- Backs an elastic end-stop buffer and leads its force into an aluminium end block, not into the bearing behind.
- Depths from the block's face: the buffer's back lies at 2.5 mm, the bearing at 6 mm in one block and 6.5 mm in the other.
- Buffer: 26 mm outside, 16 mm inside. It sits in a 25.4 mm bore.
- Behind, the bore narrows to 22.6 mm at its edge. The depth of that step can be cut to suit this part.
- A 12 mm screw turns through the middle.
- Force: 2,100 N, seldom.
- Two per axis, 800 a year.

More than half of the buffer's face lies over the 22.6 mm opening, so the washer has to bridge it. I cut it by laser from 2 mm S235 sheet and zinc plate it; a flat ring needs no tool.

The outside is 25.1 mm, which drops freely into the 25.4 mm bore. The 14 mm hole is smaller than the buffer's, so the whole face is backed, and it still clears the screw by 1 mm.

The force reaches the step about 1.2 mm outside its own mean radius. That twists the ring and gives about 150 MPa at the hole's edge, against a yield of 235. The step itself sees 2,100 N / 94 mm² = 22 MPa. With the step cut 4.5 mm deep, at least 1.5 mm stays free in front of the bearing.

The part in CadQuery (millimetres):

```python
"""Buffer washer. Backs the buffer's whole face, and leads its force into the block, past the bearing."""

import cadquery as cq

BUFFER_SEAT = 25.4
BUFFER_WASHER = (14, BUFFER_SEAT - 0.3, 2)


def ring(bore, outside, width):
    return cq.Workplane("XY").circle(outside / 2).circle(bore / 2).extrude(width)


result = ring(*BUFFER_WASHER)
```
